- Right roof rail of a balance's glass shield. It guides the top door and the right door, both 3 mm glass sliding rearward.
- Datum: x right and y rearward from the pan's axis, z up from the bench, in mm.
- Right door: x = 87 to 90, top edge z = 331.5.
- Top door: underside z = 329, edge x = 75.2. Opened 149, its front edge is at y = 62.6 and it lifts there with 1.5 N.
- Front pane: y = -86.1 to -83.1, top edge z = 328.6, with a notch 6.2 wide and deep at x = 77. The rail rests on it and locates it.
- Rear post: top z = 324, M4 thread at (80.7, 81). Its outline has corners at (86.4, 59), (86.4, 86.5), (72.4, 86.5), (72.4, 83) and (78.6, 59), rounded 1.2.
- Rear pane: y = 87 to 90, to x = 76, top z = 326.
- Rear bar: tab 2.5 thick from z = 318, y = 90.3 to 100, to x = 84.6, 3.4 hole at (80, 96).
- Room: x = 65 to 100, below z = 345.
- 4,000 a year, wiped with ethanol.

This rail joins six neighbours, so I mould all their seats into one piece of PBT-GF30. It is 22.5 mm wide and 189 mm long.

The right door runs in a 3.4 mm groove, open below and at the rear, with 0.9 mm above the glass. The top door's edge lies on a ledge in a side slot 3.4 mm high. That slot faces inward, so the mould needs a slide. The slot's roof runs back to y = 76 and so still holds down the last 13 mm of the opened door.

A 5.8 mm wide key hangs 3 mm into the front pane's notch. The post enters a socket 6 mm deep. Its screw goes in from above, with the head in a 7.4 mm bore in the step behind the roof. The rear bar's tab fits a seat below, under a 2.3 mm hole for a 2.9 mm tapping screw.

Pockets from below leave most walls about 2 mm thick, with cross ribs. Three places get cores of their own, or they would sink. Between the tapping screw's hole and the right door's groove 5.5 mm would be solid; a pocket 1.7 mm wide leaves 1.7 mm beside the hole and 2.1 mm beside the groove. The rib over the post's front edge would be 4.4 mm thick; I make it 3 mm, and the post's front wall still bears on 0.5 mm of it. Beside the post screw's bore 4 to 5 mm would be left; a core round it leaves a tube with a 1.8 mm wall. That core opens the socket's rear wall from x = 78.3 to 84.6, where the ends of two ribs still stop the post. In corners where walls meet, up to 4 mm stays and may still sink a little. A strip over the right door runs on to the rear and ends in a small tab.

The model, in FreeCAD:

```python
"""Right rail."""

import FreeCAD as App
import Part
from FreeCAD import Vector
from math import atan2, degrees, radians, tan

GLASS = 3
ROOT = 0.8  # radius in the floors of moulded grooves and pockets, and at the roots of ribs
SHIELD_X, SHIELD_Y, DOOR_X, PLAY = 92.5, (-89, 100), 87, 0.2
RIB = 2
DOOR_Y = -86.3
FRONT_PANE_Y, REAR_PANE_Y, REAR_PANE_X = DOOR_Y + PLAY, 87, 76
TRACK_X, FRONT_SLOT, REAR_SLOT = [(at - PLAY, at + GLASS + PLAY) for at in (DOOR_X, FRONT_PANE_Y, REAR_PANE_Y)]
PANE_KEY, PANE_NOTCH = 77, 6.2  # the rail's key hangs into this notch in the front pane's top edge
POST_Y = (59, 86.5)
POST = [(86.4, POST_Y[0]), (86.4, POST_Y[1]), (72.4, POST_Y[1]), (72.4, 83), (78.6, POST_Y[0])]
POST_Z = (85.5, 324)
POST_PORT = (80.7, 81)
RAIL_X, RAIL_Z, LID_X, LID_Z = 70, (318, 334.4), 75.2, 329
CEILING, BAR_TOP = RAIL_Z[1] - RIB, LID_Z - 0.4
LID_SLOT_X, ROOF_END, STRIP_X = LID_X + 0.6, 76, 85.2  # behind the roof's end only the strip over the side door runs on
NIB, NIB_H = ((STRIP_X, 92), (89, 99)), 3  # small tab on the strip's end
BAR_SCREW, TAB_T, SOCKET_FLOOR = (80, 96), 2.5, 2.5
CAP_D, CAP_T = 7.4, 1  # a flush cap hides the screw in the post's top
CAP_Z = POST_Z[1] + SOCKET_FLOOR + 4


def outline(points, z, r=0, grow=0):
    """A convex outline at z, counterclockwise; r rounds its corners, then it is offset by grow."""
    points = [Vector(x, y, z) for x, y in points]
    up = Vector(0, 0, 1)
    normals = [(b - a).cross(up).normalize() for a, b in zip(points, points[1:] + points[:1])]
    mitres = [(normals[i - 1] + n) * (1 / (1 + normals[i - 1].dot(n))) for i, n in enumerate(normals)]
    if not r:
        corners = [p + m * grow for p, m in zip(points, mitres)]
        return Part.makePolygon(corners + corners[:1])
    centres = [p - m * r for p, m in zip(points, mitres)]
    radius = r + grow
    edges = []
    for i, centre in enumerate(centres):
        before, after = normals[i - 1], normals[i]
        start = degrees(atan2(before.y, before.x))
        turn = degrees(before.getAngle(after))
        edges.append(Part.makeCircle(radius, centre, up, start, start + turn))
        following = centres[(i + 1) % len(centres)]
        edges.append(Part.makeLine(centre + after * radius, following + after * radius))
    return Part.Wire(edges)


def drawn(points, z0, z1, draft, r=0, grow=0):
    """An outline drawn from z0 to z1 with draft."""
    taper = abs(z1 - z0) * tan(radians(draft))
    return Part.makeLoft([outline(points, z0, r, grow), outline(points, z1, r, grow - taper)], True, True)


def block(xs, ys, z0, z1, draft=0.5, r=0):
    """A rectangle at z0, drawn to z1; it narrows by the draft, or widens if that is negative."""
    corners = [(xs[0], ys[0]), (xs[1], ys[0]), (xs[1], ys[1]), (xs[0], ys[1])]
    return drawn(corners, z0, z1, draft, r)


def round_end(solid, end, root=ROOT):
    """Rounds the edges of the end at that height."""
    return solid.makeFillet(root, [e for e in solid.Edges if abs(e.CenterOfMass.z - end) < 0.01])


def pocket(xs, ys, floor, mouth, r=1):
    """A moulded pocket or groove; r rounds its upright corners."""
    return round_end(block(xs, ys, floor, mouth, -0.5, r), floor)


def boss(place, d, z0, z1, draft=1.0):
    """Round boss or cored hole, d across at z0, widening toward z1."""
    height = abs(z1 - z0)
    base, way = Vector(place[0], place[1], z0), Vector(0, 0, 1 if z1 > z0 else -1)
    if draft:
        return Part.makeCone(d / 2, d / 2 + height * tan(radians(draft)), height, base, way)
    return Part.makeCylinder(d / 2, height, base, way)


def post_socket(mouth, floor):
    """It opens into the door's track."""
    return [
        drawn(POST, mouth, floor, 0.5, 1.2, 0.25),
        block((TRACK_X[0] - 0.6, DOOR_X), (POST_Y[0] + 0.4, POST_Y[1] - 0.4), floor, mouth, -0.5),
    ]


def pane_key(tip, root):
    """It crosses the front pane's groove."""
    half = PANE_NOTCH / 2 - PLAY
    return block((PANE_KEY - half, PANE_KEY + half), (FRONT_SLOT[0] - 0.5, FRONT_SLOT[1] + 0.5), root, tip)


def lid_slot(reach=RAIL_X - 1):
    """Room of the top door's edge in the right rail."""
    ends = []
    for x in (LID_SLOT_X, reach):
        grow = (LID_SLOT_X - x) * tan(radians(0.5))
        y0, y1 = DOOR_Y - grow, DOOR_Y + 200 + grow
        z0, z1 = LID_Z - grow, CEILING + grow
        ends.append(Part.makePolygon([Vector(x, y, z) for y, z in ((y0, z0), (y1, z0), (y1, z1), (y0, z1), (y0, z0))]))
    room = Part.makeLoft(ends, True, True)
    edges = [e for e in room.Edges if abs(e.CenterOfMass.x - LID_SLOT_X) < 0.01 and e.Length > 100]
    return room.makeFillet(LID_SLOT_X - LID_X, edges)


def make_right_rail():
    rear, (low, high), web, wall, ledge = SHIELD_Y[1], RAIL_Z, LID_SLOT_X + RIB, TRACK_X[0] - RIB, LID_Z - RIB
    step, skirt = CAP_Z + CAP_T, RAIL_X + 2.2

    rail = round_end(block((RAIL_X, SHIELD_X), SHIELD_Y, low, high, 1, 2), high, 0.8)
    nib = round_end(block(*NIB, high - 1, high + NIB_H, 3, 2), high + NIB_H, 1.7)
    rail = rail.fuse(nib).removeSplitter()

    for core in (
        round_end(block((RAIL_X - 3, STRIP_X - 0.2), (ROOF_END, rear + 3), step, high + 1, -1, 1.5), step, 0.5),
        pocket(TRACK_X, (DOOR_Y, rear + 3), CEILING, low, 0),  # track of the side door
        block((RAIL_X - 1, DOOR_X), FRONT_SLOT, BAR_TOP, low, -0.5),  # it rests on the front pane
        block((RAIL_X - 1, LID_X - 0.3), (FRONT_SLOT[0] + 0.1, FRONT_SLOT[1] - 0.1), LID_Z + 1, BAR_TOP, -0.5),
        pocket((PANE_KEY + PANE_NOTCH - 1, DOOR_X + 1.5), (FRONT_SLOT[0] + 0.1, FRONT_SLOT[1] - 0.1), CEILING, BAR_TOP, 0),
    ):
        rail = rail.cut(core)
    rail = rail.fuse(pane_key(BAR_TOP - GLASS, LID_Z + 1)).removeSplitter()

    cores = [
        boss((PANE_KEY + 0.8, sum(FRONT_SLOT) / 2), 2, CEILING, BAR_TOP - GLASS, 0.5),
        lid_slot(),
    ]
    for front, back in ((FRONT_SLOT[1] + RIB, -36), (-34, 11), (13, POST_Y[0] - 2.4)):  # coring
        cores.append(pocket((web, wall), (front, back), CEILING, low))
        cores.append(pocket((skirt, web + 3), (front + 0.3, back - 0.3), ledge, low))
    cores += post_socket(low, POST_Z[1])
    cores += [
        pocket((web + 0.4, wall), (POST_Y[0] + 0.6, ROOF_END - RIB), CEILING, POST_Z[1]),  # the post's front wall still bears on the rib before it
        pocket((skirt, web - 2.4), (POST_Y[0] - 0.5, REAR_SLOT[0] - RIB), ledge, low),
        block((web - 3.5, web + 0.5), (POST_Y[0] + 6, POST_PORT[1]), POST_Z[1], low, -0.5),
        block((skirt + 0.1, REAR_PANE_X + 0.3), (POST_PORT[1], REAR_PANE_Y + 1), POST_Z[1], low, -0.5),
        pocket((web + 0.5, wall - 0.2), (ROOF_END - RIB - 3, BAR_SCREW[1] - 2.8), step - RIB, low).cut(
            boss(POST_PORT, CAP_D + 3.6, POST_Z[1] - 1, step, 0.5)),  # leaves a tube round the post screw's head
        pocket((DOOR_X + 0.3, DOOR_X + GLASS - 0.5), (NIB[1][0] + RIB, NIB[1][1] - RIB), high + 0.5, CEILING),
        boss(POST_PORT, CAP_D, POST_Z[1] + SOCKET_FLOOR, step, 0.5),
        boss(POST_PORT, 4.5, low, step, 0),
        pocket((RAIL_X - 3, REAR_PANE_X + 0.5), REAR_SLOT, BAR_TOP - RIB, low, 0),
        block((RAIL_X - 1, wall), (REAR_SLOT[1] - 0.5, rear + 1), low + TAB_T, low, -0.5),  # seat of the rear bar
        pocket((skirt, web - 1), (REAR_SLOT[1] + RIB, rear - 2.4), ledge, low),
        boss(BAR_SCREW, 2.3, step - RIB, low, 0.5),
        round_end(block((BAR_SCREW[0] + 2.9, wall - 0.2), (BAR_SCREW[1] - 0.8, rear - RIB), step - RIB, low, -0.5, 0.6), step - RIB, 0.5),  # between that hole and the side door's track
    ]
    for core in cores:
        rail = rail.cut(core)
    return rail.removeSplitter()


result = make_right_rail()
Part.show(result)
```
